Half of the cover round a robot's shoulder drive, on the +y side; its partner closes the -y side. Zero is where the drive's axis x crosses the bracket's axis z.

The drive is 70 mm across and runs from x = -36 to its turning face at 36. The bracket's cheek covers its back, out to -42.5. The bracket's foot is a 58 mm disc from z = -46 to -53. Its rim has M3 threads at z = -49.5, 28.4 mm from the z axis, at 55 and 105 degrees from x towards y. The torso's wall begins at z = -56, and the shoulder turns against it. The drive that turns the bracket stands out of that wall, and its still case reaches z = -54.

The upper arm's fork swings round the drive. Between its cheeks it leaves x = -47 to 34.5, and a radius of 40.5. The arm's own sleeve begins 41 mm from the x axis, and is 75 mm wide there, square to that axis. Its middle line comes no nearer than 80 degrees to the line from the x axis to the bracket's foot. Nothing may rub. Spray and knocks, no other load. Make 120 a year.

There are only 5.5 mm between the drive and the moving fork, and they must hold a wall and two gaps. I take a half drum of 39 mm radius with a 2.5 mm wall: 1.5 mm inside to the drive, 1.5 outside to the fork. Endways it runs from -45.5 to 33.5, which leaves 1.5 and 1 mm. The turning side stays open for the next link.

A sleeve grows out of the drum towards the torso, encloses the bracket, and ends at z = -52.5, 3.5 mm from the torso's wall and 1.5 from the still drive in it. With the arm right in, the arm's sleeve passes the side of this one by 1.2 mm. The two screws sit there, on the fixed foot, in sunk pads with 2.5 mm of plastic under the heads. The pads' feet reach z = -53, which leaves 1 mm to the still drive. The sinks are 6.6 mm wide and break 0.3 mm through the sleeve's edge; the 5.7 mm heads still bear all round. The edge stops 0.2 mm short of the middle, so the halves never push each other off.

Drum, sleeve and sunk pads come out of a powder printer in PA12 without tooling; then the piece is painted.

The part in CadQuery (millimetres):

```python
"""Shoulder cover A."""

import math
import cadquery as cq

WALL = 2.5
SEAM = 0.2
COVER_SEAT = 2.5
COVER_PAD = 11
COVER_ANGLES = (55, 105)  # cover screws round the link's foot
CLEAR = 3.4  # ISO 273, medium, M3

OD, LENGTH = 70, 72  # the arm's drive
PLATE = 6.5  # thickness of the links' cheeks
REACH = 46  # from the axis to the foot's inner face
THICK = 7
FOOT_R = 29

SHOULDER_X = (-45.3, 33.3)
SHOULDER_ROWS = ((-52.5, 32.5, 10), (-30, 33, 10), (0, 36, 8))  # height, half the width, corner radius
FULL = 0.5523  # corners that are quarter ellipses


def pins(d, low, high):
    """A cylinder on the axis of each cover screw, measured outward from the flats of the foot."""
    pin = (
        cq.Workplane("YZ", origin=(FOOT_R - 0.6 + low, 0, -REACH - THICK / 2))
        .circle(d / 2)
        .extrude(high - low)
    )
    placed = cq.Workplane("XY")
    for a in COVER_ANGLES:
        placed = placed.add(pin.rotate((0, 0, 0), (0, 0, 1), a))
    return placed


def section(z, x0, x1, y, r):
    """A rounded oblong at height z."""
    q = r * (1 - FULL)
    return (
        cq.Workplane("XY", origin=(0, 0, z))
        .moveTo(x1 - r, -y)
        .bezier([(x1 - q, -y), (x1, -y + q), (x1, -y + r)], includeCurrent=True)
        .lineTo(x1, y - r)
        .bezier([(x1, y - q), (x1 - q, y), (x1 - r, y)], includeCurrent=True)
        .lineTo(x0 + r, y)
        .bezier([(x0 + q, y), (x0, y - q), (x0, y - r)], includeCurrent=True)
        .lineTo(x0, -y + r)
        .bezier([(x0, -y + q), (x0 + q, -y), (x0 + r, -y)], includeCurrent=True)
        .close()
        .val()
    )


def faired(rows, count=200):
    """Many rows at even steps, on curves that pass through the given ones and never overshoot them."""
    steps = [math.hypot(b[0] - a[0], b[1] - a[1]) for a, b in zip(rows, rows[1:])]
    rates = [[(v - u) / h for u, v in zip(a, b)] for a, b, h in zip(rows, rows[1:], steps)]
    slopes = [
        rates[0],
        *([2 * p * q / (p + q) if p * q > 0 else 0 for p, q in zip(a, b)] for a, b in zip(rates, rates[1:])),
        rates[-1],
    ]
    out = []
    for i in range(count + 1):
        s, k = i * sum(steps) / count, 0
        while k < len(steps) - 1 and s > steps[k]:
            s, k = s - steps[k], k + 1
        t, h = s / steps[k], steps[k]
        out.append([
            (1 + 2 * t) * (1 - t) ** 2 * a + t * (1 - t) ** 2 * h * p
            + t * t * (3 - 2 * t) * b + t * t * (t - 1) * h * q
            for a, b, p, q in zip(rows[k], rows[k + 1], slopes[k], slopes[k + 1])
        ])
    return out


def body(rows, wall=0.0):
    """A smooth solid through rows. With a wall: the room inside it, which runs past both ends."""
    fine = faired(rows)
    last = len(fine) - 1
    count = 2 * len(rows) + 2
    sections = []
    for k in range(count + 1):
        i = round(k * last / count)
        a, b = fine[max(i - 1, 0)], fine[min(i + 1, last)]
        z, y, r = fine[i]
        y -= wall * math.hypot(1, (b[1] - a[1]) / (b[0] - a[0]))
        if wall > 0 and k == 0:
            z -= 0.3
        if wall > 0 and k == count:
            z += 0.3
        sections.append(section(z, SHOULDER_X[0] + wall, SHOULDER_X[1] - wall, y, r - wall))
    return cq.Workplane(obj=cq.Solid.makeLoft(sections))


# The cover round the cross drive and the room in it; it is open at the output.
r, far, near = OD / 2 + 4, -LENGTH / 2 - PLATE - 3, LENGTH / 2 - 2.5
barrel = (
    cq.Workplane("YZ", origin=(far, 0, 0))
    .circle(r)
    .extrude(near - far)
    .edges("<X").fillet(3)
    .edges(">X").fillet(1)
)
barrel_room = (
    cq.Workplane("YZ", origin=(far + WALL, 0, 0))
    .circle(r - WALL)
    .extrude(near + 8 - far - WALL)
)

# The outer bodies less the rooms inside, with a pad and a sunk hole for each cover screw.
room = barrel_room.union(body(SHOULDER_ROWS, WALL)).cut(pins(COVER_PAD, 1.2, 90))
shell = (
    barrel.union(body(SHOULDER_ROWS))
    .cut(room)
    .union(pins(7, 0, 1.5))
    .cut(pins(CLEAR, -1, 3))
    .cut(pins(6.6, COVER_SEAT, 95))
)

half = cq.Workplane("XY", origin=(0, SEAM, 0)).box(200, 100, 200, centered=(True, False, True))
result = shell.intersect(half)
```
